This little part decides whether a breaker pole stays closed. A link pushes on it, and it passes the push to the contact carrier for as long as the trip lever supports its tip. When the lever moves away, it must fold by about 53° and let the carrier fall.

All positions are from its pivot, a 2 mm steel stud on the carrier, along the line towards the tip. The stud's head and the carrier's boss leave 1.41 mm between them. The link is a 1.4 mm wire, 3.6 mm along and turned 4° towards the trip lever. The lever's catch begins 6.2 mm along, 0.3 mm beside the line. A return spring of 0.3 mm wire lies against the edge, 2.3 mm from the line.

The link pushes with up to 40 N, along a line that passes 0.9 mm beside the pivot. Release must stay light over 4,000 operations at up to 40 °C outside the case. Quantity: 1,000,000 a year.

A flat lever with two holes is a blanking job, so I take 1.21 mm DC01 strip, pierced and blanked in one tool. It has 0.1 mm of play on each side in the 1.41 mm gap. Nickel plating and grease keep both holes running freely.

The tip extends to 7 mm, which gives 0.8 mm of bite on the catch. That's enough to hold, yet a small turn of the lever frees it. The load there is low: 40 N acting 0.9 mm from the pivot is 36 N mm, or about 5 N at the tip. The stud takes nearly all the rest.

The pivot hole is 2.1 mm and the link's eye 1.55 mm. The eye sits 4° off the line, as the link needs, so the push always tends to fold the latch once it's free. The body round both holes is 4.6 mm wide, which puts its edge where the return spring lies. The bearing pressure in the eye is 40 / (1.4 x 1.21), or 24 MPa.

The model, in OpenSCAD:

```openscad
// Latch.

$fn = 96;

PIN_D = 2;
LINK_D = 1.4;
LATCH_EYE = 3.6;
LATCH_L = 7;
LATCH_T = 1.21;
LATCH_W = 4.6;
EYE_SKEW = 4;

O = [0, 0];

function polar(centre, r, angle) = centre + r * [cos(angle), sin(angle)];

module disc(d, centre) {
    translate(centre) circle(d = d);
}

module oblong(a, b, w) {
    hull() {
        disc(w, a);
        disc(w, b);
    }
}

// Along the latch from its pin; its nose bears on the trip lever. The eye is set aside so that the link folds it; both holes are greased
module latch_outline() {
    difference() {
        union() {
            oblong(O, [LATCH_EYE - 0.2, 0], LATCH_W);
            polygon([[LATCH_EYE, 0], [LATCH_L, 0], [LATCH_L - 0.2, -1.5], [LATCH_EYE, -2.2]]);
        }
        disc(PIN_D + 0.1, O);
        disc(LINK_D + 0.15, polar(O, LATCH_EYE, EYE_SKEW));
    }
}

linear_extrude(height = LATCH_T) latch_outline();
```
